- Holds a radio aerial upright near the top of a steel tower on a fire-fighting robot.
- The aerial has a 30 mm foot and a hollow M20 × 1.5 neck, 14 long, which points down. Its cable comes up into the neck from below. The longer of the two types stands 372 high and weighs 150 g.
- The tower's face is a vertical 12 mm steel plate. The aerial's axis stands 50 mm out from it.
- Branches and door frames catch the aerial: allow 100 N at its tip, in any direction.
- Outdoors, with water spray and heat; people reach past it during service.
- Two per machine, 80 a year.

A flat plate that sticks out from the tower is enough, since the aerial brings its own thread. It is laser-cut from 8 mm S235, tumbled, tapped M20 × 1.5, welded on by its straight edge and painted with the tower.

The plate is 60 wide and 80 long: 50 to the aerial's axis and 30 beyond. The outer corners have a 24 mm radius, because hands and cables pass there.

A 100 N knock at the tip gives 100 × 0.37 = 37 N m. The weakest section runs through the hole, 40 × 8 mm, where this makes 87 MPa. The 8 mm also gives five turns of thread and leaves the neck's open end 6 mm below the plate, free for the cable.

CAD program (build123d, mm):

```python
"""Aerial shelf. The aerial's axis is x = y = 0 and its foot stands on z = 0; the tower's face is y = -50."""

from build123d import *

NECK_D = 20
HULL_Y = 430
FORK = 84
WEB_T = 8
AERIAL_Y = 464


def holes(points, d):
    """Round holes in the sketch at hand."""
    with Locations(*points):
        Circle(d / 2, mode=Mode.SUBTRACT)


reach = HULL_Y + FORK - AERIAL_Y
width = 60

with BuildPart() as plate:
    with BuildSketch() as face:
        with Locations((0, -reach)):
            Rectangle(width, reach + width / 2, align=(Align.CENTER, Align.MIN))
        fillet(face.vertices().group_by(Axis.Y)[-1], 0.4 * width)
        holes([(0, 0)], NECK_D)
    extrude(amount=-WEB_T)

result = plate.part
```
